Six of these a year stiffen the two narrow side hulls of a small uncrewed boat, where a landing on gravel can push 140 N up through the keel under one of them. Measured from the hull's middle and the top of its flange, the polypropylene shell is 118 mm wide outside, with 3 mm skin, walls leaning in 3 degrees, a 60 mm bilge radius that tightens to 20 mm beyond a lean of 35 degrees, and its floor 219 mm down; the moulding strays by 0.6 mm, and the deck above leaves a width that narrows from 100 mm at the flange to 50 mm at 40 mm up. At four of the six places a polypropylene frame arm comes in from the boat's middle, 0 to 40 mm above the flange, ends 12 mm past the hull's middle and must be joined at whatever spacing the hulls have; at all six a buoyancy block 64 wide and 110 high passes through with its top 20 mm down, bilge water must run past, and a leak probe may be screwed on at two points 26 mm apart, 201 mm down.

The shell is polypropylene, which takes welds but no glue, so the bulkhead is laser-cut from 6 mm sheet of the same plastic.

Its outline keeps 1.2 mm from the walls, twice the moulding's error, and the weld fills the gap. Only a 40 mm foot reaches the floor, between two limber holes of 10 mm radius that let the bilge drain.

The head rises 36 mm above the flange and narrows to 44 mm under the deck. It laps flat on the frame's arm, so it can slide sideways to the hull's true spacing before it is welded.

The window is 63 x 109 mm, 1 mm under the foam each way, so the block holds by its own squeeze. The webs beside it are 16.5 mm wide at the narrowest: 140 N / (2 x 16.5 x 6) = 0.7 MPa. All six carry the two 2.4 mm probe holes, so there is one drawing.

The part in FreeCAD (millimetres):

```python
"""Side bulkhead. Stands on its foot in one side hull, between two limber holes. Its head laps on a cross frame's arm, which takes up the hulls' spacing."""

import math
import FreeCAD as App
import Part
from FreeCAD import Vector

SIDES = (1, -1)  # port, starboard


def sin(angle):
    return math.sin(math.radians(angle))


def cos(angle):
    return math.cos(math.radians(angle))


def tan(angle):
    return math.tan(math.radians(angle))


HULL_SKIN = 3
SIDE_OUT, SIDE_IN = 356, 238
SEAM_GAP = 4
DEPTH = 222
DRAFT = 3
CHINE_R = 20
KEEL_SLOPE = 80
SIDE_BILGE = (60, 35)  # radius, and the slope at which the chine takes over
PILOT = 2.4  # for the 2.9 and 3 mm thread-forming screws
FRAME_T = 6
FRAME_TOP = 13
LIMBER = 10
FIT_GAP = 1.2  # to the moulding's inner walls, which stray by 0.6; the weld fills it
BULKHEAD_HEAD = (44, 36)
BULKHEAD_FOOT = 40
SIDE_FOAM = (145, 64, 110)
SIDE_FOAM_TOP = 20
FOAM_PRESS = 1
PROBE, PROBE_AT = (24, 16, 8), (30, -205)
EAR = 10


def bilge_point(bilge, slope, wall):
    """How far in from the top of the wall, and how deep, a hull's section lies where it leans by slope."""
    radius, angle = bilge
    chine_depth = DEPTH - CHINE_R * sin(KEEL_SLOPE)
    depth = chine_depth - (radius - CHINE_R) * sin(angle)
    inset = depth * tan(DRAFT) + radius / cos(DRAFT)
    return inset - (radius - wall) * cos(slope), depth + (radius - wall) * sin(slope)


half, floor = (SIDE_OUT - SIDE_IN) / 2, HULL_SKIN - DEPTH
wall = HULL_SKIN + FIT_GAP
shoulder = half - FRAME_TOP * tan(DRAFT) - wall / cos(DRAFT)
limber_x = BULKHEAD_FOOT / 2 + LIMBER


def at(slope, side):
    inset, depth = bilge_point(SIDE_BILGE, slope, wall)
    return Vector(side * (half - inset), -depth, 0)


def side_edges(side):
    """One side of the section, from the head down to the middle of the limber hole."""
    head = Vector(side * BULKHEAD_HEAD[0] / 2, BULKHEAD_HEAD[1], 0)
    corner = Vector(side * shoulder, -FRAME_TOP, 0)
    top, middle, bottom = (at(slope, side) for slope in (DRAFT, (DRAFT + SIDE_BILGE[1]) / 2, SIDE_BILGE[1]))
    return [
        Part.LineSegment(head, corner).toShape(),
        Part.LineSegment(corner, top).toShape(),
        Part.Arc(top, middle, bottom).toShape(),
        # the limber hole takes away the chine
        Part.LineSegment(bottom, Vector(side * limber_x, floor, 0)).toShape(),
    ]


foot_edge = Part.LineSegment(Vector(-limber_x, floor, 0), Vector(limber_x, floor, 0)).toShape()
head_edge = Part.LineSegment(Vector(BULKHEAD_HEAD[0] / 2, BULKHEAD_HEAD[1], 0),
                             Vector(-BULKHEAD_HEAD[0] / 2, BULKHEAD_HEAD[1], 0)).toShape()
section = Part.Face(Part.Wire(side_edges(-1) + [foot_edge] + side_edges(1)[::-1] + [head_edge]))
bulkhead = section.extrude(Vector(0, 0, FRAME_T))

head_corners = [e for e in bulkhead.Edges
                if abs(e.CenterOfMass.y - BULKHEAD_HEAD[1]) < 0.01
                and abs(e.CenterOfMass.z - FRAME_T / 2) < 0.01]
bulkhead = bulkhead.makeFillet(6, head_corners)

cuts = [Part.makeCylinder(LIMBER, FRAME_T + 2, Vector(side * limber_x, floor, -1)) for side in SIDES]

# a foam block is pressed through, once all is welded
foam_width, foam_height = SIDE_FOAM[1] - FOAM_PRESS, SIDE_FOAM[2] - FOAM_PRESS
cuts.append(Part.makeBox(foam_width, foam_height, FRAME_T + 2,
                         Vector(-foam_width / 2, -SIDE_FOAM_TOP - SIDE_FOAM[2] / 2 - foam_height / 2, -1)))

# the screws of the probe's ears
for side in SIDES:
    cuts.append(Part.makeCylinder(PILOT / 2, FRAME_T + 2,
                                  Vector(side * (PROBE[1] + EAR) / 2, PROBE_AT[1] + SEAM_GAP, -1)))

result = bulkhead.cut(cuts)
Part.show(result)
```
